Design the front half of a toy robot's hollow left arm, 100,000 a year. The datum is the shoulder axis at the joint face (x outward, y back, z up, mm). A hub and a fixed body lug, both about 11.7 in radius, lie on that axis. The rear half meets this one at y = 0, carries the arm on the shoulder, and brings two 2.2 tapping screws, reaching y = −6.4, at (2.6, −29.5) and (28.3, −29.5). Between the halves lie a dome's flange, 17.3 in radius about x = 16.7 from z = −39.2 to −38.2, and a level lamp board, 24 (along y) × 12 × 1, centred at (15.5, −26.5). An ABS trim plate wraps the forearm. Its windows are two arcs 2.2 wide, through (18, −18), (18.5, −21.5), (18.2, −25) and (21.7, −16.8), (22.5, −21.5), (22.2, −26.2), and a 12.8 circle at (29.6, −23), tilted 26°. A child may pull the hand with 90 N.

The arm has to close round a dome and a board without extra fasteners, so this half is an open shell that traps them at the joint face. It is injection moulded in ABS with 1.5 mm walls.

The forearm is a cone that widens to 38 mm and ends in a cuff. Half a groove of 17.5 mm radius in the cuff takes the dome's flange with 0.2 mm to spare. A slot 1.3 mm high holds the lamp board level.

Round the shoulder the wall is scooped to a radius of 12.1 mm at the joint, which leaves 0.4 mm to the hub. Two posts, 5.4 mm across with 1.75 mm pilot holes 7.5 mm deep, take the screws, whose tips stop short of the floor.

Outside, two curved bars 2 mm wide and 1.5 mm high, and half of a 12.6 mm round boss, stand in the trim plate's windows. They locate the plate while its cement sets. A solid boss, 2.2 mm proud of the 1.5 mm wall, makes 3.7 mm of ABS, whose face sinks as it cools. So the boss is hollowed from inside by a half-round pocket 9.6 mm across and 2.2 mm deep, open at the joint face, which leaves 1.5 mm all round, but 1 mm under the groove, 0.9 mm wide and 0.5 mm deep, that crosses the boss's face. The outer screw post stands partly across the pocket and is left whole.

CAD program (CadQuery, mm):

```python
"""Left arm front."""

import math
import cadquery as cq

WALL_SIDE = (0, 1, 0)  # seams lie on the side that is cut away
GAP = 0.1  # between mouldings that nest
DRAFT, PIN_DRAFT = 1, 0.6
RELIEF = 0.5
PILOT_D = 1.75
POST_D = 4.8
HUB_R = 11.7
BELL = [(-38.7, -2.5, 35.9), (-30, -1.7, 32.7), (-20, 0.4, 28.2), (-13, 3.2, 24.2), (-7, 5.8, 19.6)]
UPPER_ARM = (10.7, -8.7, 9.8, 12.7)  # centre, radius, half height
ARM_WALL, CUFF_X = 1.5, 16.7
CUFF = [(16.5, -40.6), (20.3, -40.4), (20.3, -37.8), (18.2, -37.2), (18, -36.7), (16.5, -37), (16.5, -37.9), (17.5, -38.1), (17.5, -39.3), (16.5, -39.5)]
ARM_SCREWS = [(2.6, -29.5), (28.3, -29.5)]
ARM_BARS = [((18, -18), (18.5, -21.5), (18.2, -25)), ((21.7, -16.8), (22.5, -21.5), (22.2, -26.2))]
ARM_BAR_W, ARM_BAR_H = 2, 1.5
ELBOW_AT, ELBOW_TILT, ELBOW_D = (29.6, -23), 26, 12.6
HAND_LAMP_Z = -26
BOARD_T = 1
LAMP_BOARD = (24, 12)


def peg(at, a, b, d, draft):
    """A round feature along -y: d across at a, and wider by its draft toward b."""
    height = a - b
    return cq.Solid.makeCone(
        d / 2,
        d / 2 + height * math.tan(math.radians(draft)),
        height,
        cq.Vector(at[0], a, at[1]),
        cq.Vector(0, -1, 0),
    )


def pilot(at, mouth, floor, d=PILOT_D):
    """A cored hole for a tapping screw or a peg: d across where that grips, a little wider at its mouth."""
    return peg(at, mouth, floor, d + 0.07, -PIN_DRAFT)


def smooth(rows, count):
    """Rows at even steps, on curves that pass through the given ones and never overshoot them."""
    steps = [math.hypot(b[0] - a[0], max(abs(v - u) for u, v in zip(a[1:], b[1:]))) for a, b in zip(rows, rows[1:])]
    rates = [[(v - u) / h for u, v in zip(a, b)] for a, b, h in zip(rows, rows[1:], steps)]
    slopes = [rates[0], *([2 * p * q / (p + q) if p * q > 0 else 0 for p, q in zip(a, b)] for a, b in zip(rates, rates[1:])), rates[-1]]
    marks, out = [sum(steps[:i]) for i in range(len(rows))], []
    for i in range(count):
        s = marks[-1] * i / (count - 1)
        k = max(j for j in range(len(steps)) if marks[j] <= s)
        t, h = (s - marks[k]) / steps[k], steps[k]
        out.append([(1 + 2 * t) * (1 - t) ** 2 * a + t * (1 - t) ** 2 * h * p + t * t * (3 - 2 * t) * b + t * t * (t - 1) * h * q
                    for a, b, p, q in zip(rows[k], rows[k + 1], slopes[k], slopes[k + 1])])
    return out


def inset(rows, wall):
    """Rows (height, from, to) of the surface that lies a wall further in."""
    out = []
    for k, row in enumerate(rows):
        a, b = rows[max(k - 1, 0)], rows[min(k + 1, len(rows) - 1)]
        out.append([row[0], *(row[i] + sign * wall * math.hypot(1, (b[i] - a[i]) / (b[0] - a[0])) for i, sign in ((1, 1), (2, -1)))])
    return out


def bell(wall=0, back=(-1, 0, 0)):
    """The forearm's cone, a wall in from its skin; its sections are circles."""
    rows = [(BELL[0][0] - (wall > 0), *BELL[0][1:]), *BELL[1:]]
    return cq.Solid.makeLoft([
        cq.Workplane(cq.Plane(((x0 + x1) / 2, 0, z), back, (0, 0, 1))).circle((x1 - x0) / 2).val()
        for z, x0, x1 in inset(smooth(rows, 10), wall)
    ])


def upper_arm(wall=0):
    x, z, radius, height = UPPER_ARM
    ball = cq.Solid.makeSphere(1, cq.Vector(0, 0, 0), cq.Vector(0, 0, 1), -90, 90, 360)
    ball = ball.moved(cq.Plane((0, 0, 0), WALL_SIDE, (-0.8, 0, 0.6)).location)
    return ball.transformGeometry(cq.Matrix([
        [radius - wall, 0, 0, x],
        [0, radius - wall, 0, 0],
        [0, 0, height - wall, z],
    ]))


def arm_body(wall=0):
    """Forearm and upper arm, scooped out round the shoulder lug."""
    return (
        cq.Workplane(obj=bell(wall, WALL_SIDE))
        .union(upper_arm(wall))
        .cut(peg((0, 0), 22, -22, 2 * (HUB_R + wall), DRAFT))
    )


def elbow(d):
    """The round boss on the outside of the forearm."""
    tilt = math.radians(ELBOW_TILT)
    sheet = cq.Plane((ELBOW_AT[0], 0, ELBOW_AT[1]), (0, 1, 0), (math.cos(tilt), 0, math.sin(tilt)))
    # The seam is turned clear of the groove
    return cq.Workplane(sheet.rotated((0, 0, 37))).workplane(offset=-4).circle(d / 2).extrude(10)


def hand_lamp_x():
    return sum(BELL[1][1:]) / 2


def arm_room():
    """The hollow of the arm, less the screw posts and the seat of the lamp board."""
    room = arm_body(ARM_WALL)
    # cores the round boss; the posts that follow stay whole
    room = room.union(elbow(ELBOW_D - 2 * ARM_WALL).intersect(bell(ARM_WALL - 2.2)))
    for at in ARM_SCREWS:
        room = room.cut(peg(at, 3, -20, POST_D + 0.6, PIN_DRAFT))
    # The seat of the lamp board
    length, width = LAMP_BOARD
    x, z = hand_lamp_x(), HAND_LAMP_Z - BOARD_T / 2
    seat = (
        cq.Workplane("ZX", origin=(x, -20, z))
        .rect(BOARD_T + 2.8, width + 2.8)
        .extrude(20 - (length / 2 - 1.8), taper=DRAFT)
    )
    slot = (
        cq.Workplane("XZ", origin=(x, 0, z))
        .rect(width + RELIEF, BOARD_T + 3 * GAP)
        .extrude((length + RELIEF) / 2)
    )
    return room.cut(seat).union(slot)


def arm_half():
    """The front half of the left arm."""
    half = arm_body()
    for start, middle, end in ARM_BARS:
        bar = (
            cq.Workplane("XZ")
            .moveTo(*start)
            .threePointArc(middle, end)
            .offset2D(ARM_BAR_W / 2)
            .extrude(25)
        )
        half = half.union(bar.intersect(bell(-ARM_BAR_H, WALL_SIDE)))

    groove = (
        cq.Workplane("XY")
        .box(12, 18, 0.9)
        .rotate((0, 0, 0), (0, 1, 0), -ELBOW_TILT)
        .translate((ELBOW_AT[0], 0, ELBOW_AT[1]))
        .cut(cq.Workplane(obj=bell(RELIEF - 2.2, WALL_SIDE)))
    )
    boss = elbow(ELBOW_D).intersect(bell(-2.2)).faces(">X").edges().fillet(0.8)
    half = half.union(boss.cut(groove))

    low, high = CUFF[-1][1], CUFF[-4][1]
    cuff_room = (
        cq.Workplane(cq.Plane((CUFF_X, 0, low), WALL_SIDE, (0, 0, 1)))
        .circle(CUFF[-2][0] + 0.15)
        .extrude(high - low)
    )
    half = half.cut(arm_room()).cut(cuff_room)

    cuff = (
        cq.Workplane("YZ", origin=(CUFF_X, 0, 0))
        .polyline(CUFF)
        .close()
        .revolve(360, (0, 0, 0), (0, 1, 0))
        .edges(cq.selectors.RadiusNthSelector(-1))
        .fillet(1.1)
    )
    half = half.union(cuff)

    half = half.cut(cq.Workplane("XY", origin=(-30, 0, -60)).box(90, 30, 90, centered=False))
    for at in ARM_SCREWS:
        half = half.cut(pilot(at, 0, -7.5))
    return half


result = arm_half()
```
